Please design the corner upright for the body frame of a small field robot. It is 390 mm tall between the floor and the deck.

Measured from its foot, three lengthwise rails butt against one face with their centrelines at 15, 168 and 375 mm. Two cross rails butt against the neighbouring face at 15 and 375 mm. All rails are 30 mm square, sawn square, with an M8 thread in the centre of each end, and their outer faces must finish flush with the upright. Sheet panels cover the two outer faces. They take M5 screws at 68 and 318 mm on the side and at 290 mm on the end.

The worst load is 1,180 N down one corner, when a wheel drops into a rut. It lives outdoors behind painted panels. We need four a year.

Five rails and three panel screws meet on one upright, so I want a section that takes fixings at any height. A 30 × 30 mm slotted 6063-T6 profile does that and finishes flush with the rails. It is sawn to 390 mm and anodised.

Each rail is held by an M8 button screw in its end. The 14 mm head sits in the upright's slot, which is 16.5 mm wide behind an 8.2 mm opening. The 5 mm key has to reach that head from the far side, so 6.5 mm holes go right through: lengthwise at 15, 168 and 375 mm, crosswise at 15 and 375 mm. A jig drills them. The panels need no holes here, because their nuts sit in the outer slots.

Where two key holes cross, about 280 mm² of metal remains. The rut load gives 1,180 / 280 = 4 MPa, so the joints decide the section, not its strength.

CAD program (CadQuery, mm):

```python
"""Post."""

import cadquery as cq

FRAME_H = 390
RAIL, RAIL_LIP = 30, 2.2  # 30 x 30 profile, slot 8
SLOT, CORE = 8.2, 6.8  # slot opening, and the core hole for M8
KEY_HOLE = 6.5  # lets the 5 mm key through to a screw head in the slot
BELLY, PANEL_T = 80, 2
FRAME_Z = BELLY + PANEL_T
FRAME_TOP = FRAME_Z + FRAME_H
LOW_Z, TOP_Z = FRAME_Z + RAIL / 2, FRAME_TOP - RAIL / 2
MID_Z = 250  # middle rails


def square_of(side, x=0, y=0):
    return [(x + a * side / 2, y + b * side / 2) for a in (-1, 1) for b in (-1, 1)]


def profile(size, length):
    """Length of the slotted profile, 30 square."""
    lip, width, wall, depth, floor = RAIL_LIP, 16.5, 4.7, 9, 7.9
    face = size / 2
    side = [(face, SLOT / 2), (face - lip, SLOT / 2), (face - lip, width / 2), (face - wall, width / 2), (face - depth, floor / 2)]
    slot = cq.Workplane("XY").polyline(side + [(x, -y) for x, y in reversed(side)]).close().extrude(length)
    body = (
        cq.Workplane("XY")
        .box(size, size, length, centered=(True, True, False))
        .edges("|Z")
        .fillet(size / 10)
        .faces(">Z")
        .workplane()
        .hole(CORE)
        .pushPoints(square_of(size - 7))
        .hole(4)
    )
    for angle in (0, 90, 180, 270):
        body = body.cut(slot.rotate((0, 0, 0), (0, 0, 1), angle))
    return body


def key_holes(plane, heights):
    return (
        cq.Workplane(plane)
        .pushPoints([(0, z - FRAME_Z) for z in heights])
        .circle(KEY_HOLE / 2)
        .extrude(RAIL / 2, both=True)
    )


post = (
    profile(RAIL, FRAME_H)
    .cut(key_holes("YZ", (LOW_Z, MID_Z, TOP_Z)))
    .cut(key_holes("XZ", (LOW_Z, TOP_Z)))
)

result = post
```
